- Clamps a pen in a plotter's pen holder, and must let go when the screw is turned back.
- Datum: where the clamping screw's axis (x) meets the pen's axis.
- Pen: Ø9.5, plastic barrel, not to be marked.
- Slot in the holder: 9.8 wide, 16 high, closed at x 16.
- M3 thumb screw along x, coming through the slot's end. Two M3 nuts, 5.5 across flats and 4.8 long together, are locked on its tip and turn with it.
- Hand-tight force only. 50 a year.

A screw that only pushes would leave the jaw stuck to the pen. This jaw has a window, and the two nuts turn inside it: the front one pushes, the rear one draws back.

- The window is 5.2 long for 4.8 of nuts, and 6.8 wide for their 6.35 across corners, so they turn freely with 0.4 of end play.
- The front face is hollowed to the pen's own radius, which spreads the force over 12 mm of barrel.
- The body is 9.4 wide, with 0.2 to spare on each side. It ends at x 13.7, so it can back off 2.3.
- The wall behind the nuts is 2.5 thick, as it takes the pull. The front wall thins to 1.25, but there the pen backs it.

PETG is softer than a metal jaw on a plastic barrel. It is printed with the window upright, so neither the window nor the pen's hollow needs support.

The model, in build123d:

```python
"""Pen jaw. Origin where the screw's axis meets the pen's. Two nuts, fast on the screw's tip, turn in the window: one pushes, one draws back."""

from build123d import *

M3_CLEAR = 3.4
LEAD_IN = 0.4  # chamfer at the mouth of seats
PRINT_GAP = 0.2  # between printed faces that pass each other
PEN_D = 9.5
SLOT_W = 9.8
JAW_X, JAW_WINDOW, JAW_WINDOW_W = (3.5, 13.7), (6, 11.2), 6.8
JAW_H = 12
UP = (Align.CENTER, Align.CENTER, Align.MIN)


def span(u0, u1, v0, v1, radius=0, mode=Mode.ADD):
    """A rectangle in the open sketch, by its edges."""
    with Locations(((u0 + u1) / 2, (v0 + v1) / 2)):
        if radius:
            RectangleRounded(abs(u1 - u0), abs(v1 - v0), radius, mode=mode)
        else:
            Rectangle(abs(u1 - u0), abs(v1 - v0), mode=mode)


def seat(at, way, d, depth, through=False, lead=LEAD_IN):
    """A hole in the open part from a face along way, with a lead-in at each mouth."""
    mouth = Plane(at, z_dir=way)
    with Locations(mouth):
        Cylinder(d / 2, depth, align=UP, mode=Mode.SUBTRACT)
    with Locations(mouth, *[Plane(mouth.offset(depth).origin, z_dir=-mouth.z_dir)] * through):
        Cone(d / 2 + lead, d / 2, lead, align=UP, mode=Mode.SUBTRACT)


half = SLOT_W / 2 - PRINT_GAP
with BuildPart() as jaw:
    with BuildSketch():
        span(*JAW_X, -half, half, 0.5)
        span(*JAW_WINDOW, -JAW_WINDOW_W / 2, JAW_WINDOW_W / 2, mode=Mode.SUBTRACT)
        Circle(PEN_D / 2, mode=Mode.SUBTRACT)
    extrude(amount=JAW_H / 2, both=True)
    seat((JAW_X[1], 0, 0), (-1, 0, 0), M3_CLEAR, JAW_X[1] - JAW_WINDOW[1])

result = jaw.part
```
